A clean-room slider has a 34 mm slot along its top for the moving table, and this piece closes the body on the left of that slot. The slider is 532 mm long and 88 mm wide; x runs from its front end, y from its middle, z from its underside. The base offers a seam at z 25.5 and a side face at y −41.5, with M3 threads at x 17, 266 and 515, z 31. End blocks support the cover at z 47. Beneath it the carriage reaches z 44, and above it the table passes at z 51. A magnet strip 3 × 1.2 mm, centred at y −20.2, must hold down a steel strip 45 mm wide and 0.1 mm thick, whose top lies at z 50. Rollers 46 mm long, carried by the table and centred on y 0, press that strip down as they pass. An M4 post passes through at (426, −30). Suction inside is 0.05 bar; 500 covers are needed each year.

The section never changes along 532 mm, so a 6063 extrusion gives everything but four drilled holes. It is anodised all over, since it has no threads or fits to mask.

The top runs from z 47, where the end blocks carry it, to z 50. That leaves 3 mm to the carriage below and 1 mm to the table above. The side wall is 2.5 mm thick and brings the outside flush with the 88 mm body.

A groove 3.2 mm wide takes the magnet with its glue and leaves 1.65 mm of metal beneath. The steel strip lies in a step 0.1 mm deep, so its top is level with the cover. The step ends at y −23.7, which gives the strip 1.2 mm of side room and the rollers 0.7 mm. Three 3.4 mm holes take the side screws and a 4.5 mm hole the post.

The part in CadQuery (millimetres):

```python
"""Y left cover."""

import cadquery as cq

HALF, HEIGHT = 44, 50
SEAM_Z = 25.5
COVER_WALL = 2.5
COVER_UNDER = 47
SIDE_SCREW_Z, SIDE_SCREW_END = 31, 17
STRIP_T = 0.1
STRIP_Z = HEIGHT - STRIP_T
SLOT = 17
MAGNET_Y, MAGNET_W, MAGNET_T = 20.2, 3, 1.2
GLUE_GAP = 0.05
ROLLER_L = 46
HOOD_SCREW_X = -106
HOOD_SCREW_Y = 30
LENGTH = 532
MIDDLE_SCREW = 266


def about(middle, size):
    return (middle - size / 2, middle + size / 2)


side = -1

side_screws = (SIDE_SCREW_END, MIDDLE_SCREW, LENGTH - SIDE_SCREW_END)
magnet, rebate = about(MAGNET_Y, MAGNET_W + 0.2), ROLLER_L / 2 + 0.7
magnet_floor = STRIP_Z - MAGNET_T - GLUE_GAP
corners = [
    (HALF - 0.5, SEAM_Z), (HALF, SEAM_Z + 0.5), (HALF, HEIGHT - 0.8), (HALF - 9, HEIGHT), (rebate, HEIGHT), (rebate, STRIP_Z),
    (magnet[1], STRIP_Z), (magnet[1], magnet_floor), (magnet[0], magnet_floor), (magnet[0], STRIP_Z), (SLOT, STRIP_Z),
    (SLOT, COVER_UNDER), (HALF - COVER_WALL, COVER_UNDER), (HALF - COVER_WALL, SEAM_Z)]

cover = cq.Workplane("YZ").polyline([(side * y, z) for y, z in corners]).close().extrude(LENGTH)

for y, z, radius in [(HALF, HEIGHT - 0.8, 1.5), (SLOT, COVER_UNDER, 0.5), (HALF - COVER_WALL, COVER_UNDER, 1.5)]:
    corner = cq.selectors.NearestToPointSelector((LENGTH / 2, side * y, z))
    cover = cover.edges("|X").edges(corner).fillet(radius)

# screws
cover = (
    cover.copyWorkplane(cq.Workplane("XZ", origin=(0, side * HALF, 0)))
    .pushPoints([(x, SIDE_SCREW_Z) for x in side_screws])
    .hole(3.4, COVER_WALL + 0.5)
)

# motor cover screw
cover = (
    cover.copyWorkplane(cq.Workplane("XY", origin=(0, 0, HEIGHT)))
    .pushPoints([(LENGTH + HOOD_SCREW_X, side * HOOD_SCREW_Y)])
    .hole(4.5, HEIGHT - COVER_UNDER + 0.5)
)

result = cover
```
